This is the lower of two parallel links that raise a sliding contact. Datum: front pivot, x rearwards along the pivot line.

- Pivots: 4 mm rivets at x = 0 and 44, fixed in this link. They turn in eyes 7.6 mm wide and 9 mm in diameter.
- A tension spring, 7.5 mm wide with a 1 mm wire hook, pulls up to 43 N towards the upper link from x = 18.2, 2.8 mm below the line. It leans rearwards, 18° from square to the line with the arm up and 34° with it down.
- End of stroke: the upper link offers a flat 9.5 mm above the line, from x = -3.6 to 15. Its own stop comes down to 4 mm above the line at x = 28 to 30.
- A removable bar, 8 x 3.5 mm, lies across at x = 10.2 to 18.2, 4.5 mm above the line, and needs a backing in front.
- Arms are at 14 mm pitch.
- Knocks: 70 N lengthwise, 80 N sideways.
- 30,000 a year, insulating.

The spring has to pass through the link, so it is two cheeks, each 2 mm thick and 9 mm high, 8 mm apart. The 12 mm overall width leaves 2 mm between neighbouring links for the rivet heads.

Sideways knocks decide how the cheeks are joined. Bending alone, each would take 40 N x 22 mm on 6 mm³, about 150 MPa, too much for nylon. Three ties make them work together, which is to be proved by test: a 2.5 mm rib at x = 9, the 3 mm spring anchor at 18.2, and a 2 mm web from 27.5 to 39.

The ties also do the other jobs. The rib carries a lug, 7 mm wide and 9.5 mm high, that meets the upper link's flat and backs the bar. The web's top lies 4 mm above the pivot line, where the other stop lands.

PA6-GF30 is stiff and insulates. The walls have 1° of draft, and side cores form the 4.1 mm rivet holes.

The model, in CadQuery:

```python
"""Lower link. Its lug backs the lock bar."""

import cadquery as cq

DRAFT = 1  # degrees, on moulded walls; the rivet holes have none
PLAY = 0.2
LINK_L, LINK_H, LINK_W, CHEEK = 44, 9, 12, 2
WEB, WEB_Z, WEB_GAP, LUG_T, LUG_H = 2, 3, 9.3, 2.5, 9.5
LUG_W = 7
FRONT_LUG = 9
ANCHOR_D = 3
ANCHOR_Z = -2.8
LOWER_ANCHOR = 18.2
RIVET_D = 4
rib_x = FRONT_LUG
anchor_x = LOWER_ANCHOR

web_from, web_to = anchor_x + WEB_GAP, LINK_L - LINK_H / 2 - 0.5
cheek_l = LINK_L + 2 * LINK_H
cheeks = [(LINK_L / 2, y) for y in (-(LINK_W - CHEEK) / 2, (LINK_W - CHEEK) / 2)]

# upper half: cheeks and rib drafted as one profile, which rounds the inner corners
profile = (
    cq.Sketch()
    .push(cheeks)
    .rect(cheek_l, CHEEK)
    .reset()
    .push([(rib_x, 0)])
    .rect(LUG_T, LINK_W)
    .reset()
    .clean()
)
upper = cq.Workplane("XY").placeSketch(profile).extrude(LINK_H / 2, taper=DRAFT)

# lower half: cheeks and rib drafted one by one, which keeps the inner corners sharp
lower = (
    cq.Workplane("XY")
    .pushPoints(cheeks)
    .rect(cheek_l, CHEEK)
    .extrude(-LINK_H / 2, taper=DRAFT)
    .moveTo(rib_x, 0)
    .rect(LUG_T, LINK_W)
    .extrude(-LINK_H / 2, taper=DRAFT)
)

outline = (
    cq.Workplane("XZ")
    .moveTo(LINK_L / 2, 0)
    .slot2D(LINK_L + LINK_H, LINK_H)
    .extrude(LINK_W, both=True)
)
anchor = (
    cq.Workplane("XZ")
    .moveTo(anchor_x, ANCHOR_Z)
    .circle(ANCHOR_D / 2)
    .extrude((LINK_W - CHEEK) / 2, both=True)
)
web = (
    cq.Workplane("XZ")
    .moveTo((web_from + web_to) / 2, WEB_Z)
    .slot2D(web_to - web_from, WEB)
    .extrude((LINK_W - CHEEK) / 2, both=True)
)
lug = (
    cq.Workplane("XY")
    .moveTo(rib_x, 0)
    .rect(LUG_T, LUG_W)
    .extrude(LUG_H, taper=DRAFT)
)
rivets = (
    cq.Workplane("XZ")
    .pushPoints([(0, 0), (LINK_L, 0)])
    .circle((RIVET_D + PLAY / 2) / 2)
    .extrude(LINK_W, both=True)
)

result = (
    upper.union(lower)
    .intersect(outline)
    .union(anchor)
    .union(web)
    .union(lug)
    .cut(rivets)
)
```
